This tube lines the hollow axis of a robot joint, turns with the joint's output, and keeps cables away from the motor shaft. 400 a year.

Measured from its output end:
- 0 to 30: held in the output flange's 24.00 bore.
- 79 to 83: a lip seal for a 24 mm shaft runs on it. The seal turns with the motor, at 2,400 rpm, and keeps grease in.
- 83 to 185: the motor shaft surrounds it with a 25 mm bore and must never touch.
- 186.5 to 196.6: an encoder ring with a 24.05 bore slides on and is held by a set screw. A ball bearing carries the ring.
- Inside: a cable bundle 18.6 across, in grommets that take 0.5 mm all round. It may push sideways with 50 N.

Three neighbours want nearly the same diameter, so I grind one size all along: 24.03. That gives a press of 0.03 in the flange, a smooth track for the seal, and a slide fit of 0.02 for the encoder ring. Without steps, the tube is ground in one pass.

The seal's lip rubs at π x 0.024 x 40 = 3 m/s. Aluminium would wear there, and plain steel could rust under the cables. 304 stainless is too soft: it has about 200 HV, and a lip seal's track wants 45 HRC, which is about 450 HV. The lip would wear a groove and let grease through. So the tube is 420 stainless, hardened to at least 45 HRC and then ground.

The bore is 21, or 20 inside the grommets, which passes the bundle. The wall is then 1.5 mm. Over the 157 mm between flange and bearing, a 50 N push bends it by about 0.003 mm, against a gap of almost 0.5 to the motor shaft.

Its length is 196.6, and both ends have a 0.4 chamfer to start the press. That is too little to spare the seal's lip: it takes 0.8 off the diameter, and handbooks ask for about 2.5 on a 24 mm shaft. So a smooth cone must be plugged into the encoder's end while the tube goes through the seal.

CAD program (FreeCAD, mm):

```python
"""Large cable tube, in its joint's coordinates: its output end lies at z = -110, and Z runs from there toward the encoder ring."""

import FreeCAD as App
import Part
from FreeCAD import Vector

BEARING_LIP = 1.5
SPACER = 3.5
BOARD = 1.6
ENCODER_RING = 3.5
ENCODER_GAP = 0.5
CARRIER_WEB = 3
TUBE_PRESS, TUBE_CHAMFER = 0.03, 0.4  # of the cable tube, in the output flange

# Z runs along the joint's axis from the output to the cap, X along the branch; the origin is where they cross.
out = 102  # origin to the output end
web = 10  # of the output flange
race_width = 22
cup = (114, 57)  # flexspline: diameter, length
stator = (124, 92, 40, 6)  # outside, bore, stack, end turns
seal = (62, 7)  # outside, width
front = (6810, 50, 65, 7)  # bearing: number, bore, outside, width
rear = (6808, 40, 52, 7)
tube = (24, 21)  # outside, bore
brake = (118, 22)  # outside, length

z_out = -out
z_cup = z_out + race_width
z_gear = z_cup + cup[1]
z_front = z_gear + seal[1] + BEARING_LIP
z_stack = z_front + front[3] + 1
z_stack_end = z_stack + stator[2]
z_rear = z_stack_end + stator[3] + 1
z_brake = z_rear + rear[3] + BEARING_LIP
z_pillars = z_brake + brake[1]
z_tail = z_pillars + ENCODER_GAP + ENCODER_RING
z_web = z_tail + ENCODER_GAP
z_reader = z_web + CARRIER_WEB
z_board = z_reader + BOARD + SPACER
z_tube = (z_out - web + 2, z_board + 3)


def make_cable_tube(tube, z_tube):
    """Of 420 stainless, hardened to at least 45 HRC, then ground all along, for the press fit, the lip seal and the output encoder."""
    outside, bore, (front, rear) = tube[0] + TUBE_PRESS, tube[1], z_tube
    base, length = Vector(0, 0, front), rear - front
    part = Part.makeCylinder(outside / 2, length, base)
    part = part.makeChamfer(TUBE_CHAMFER, [e for e in part.Edges if isinstance(e.Curve, Part.Circle)])
    return part.cut(Part.makeCylinder(bore / 2, length, base))


result = make_cable_tube(tube, z_tube)
Part.show(result)
```
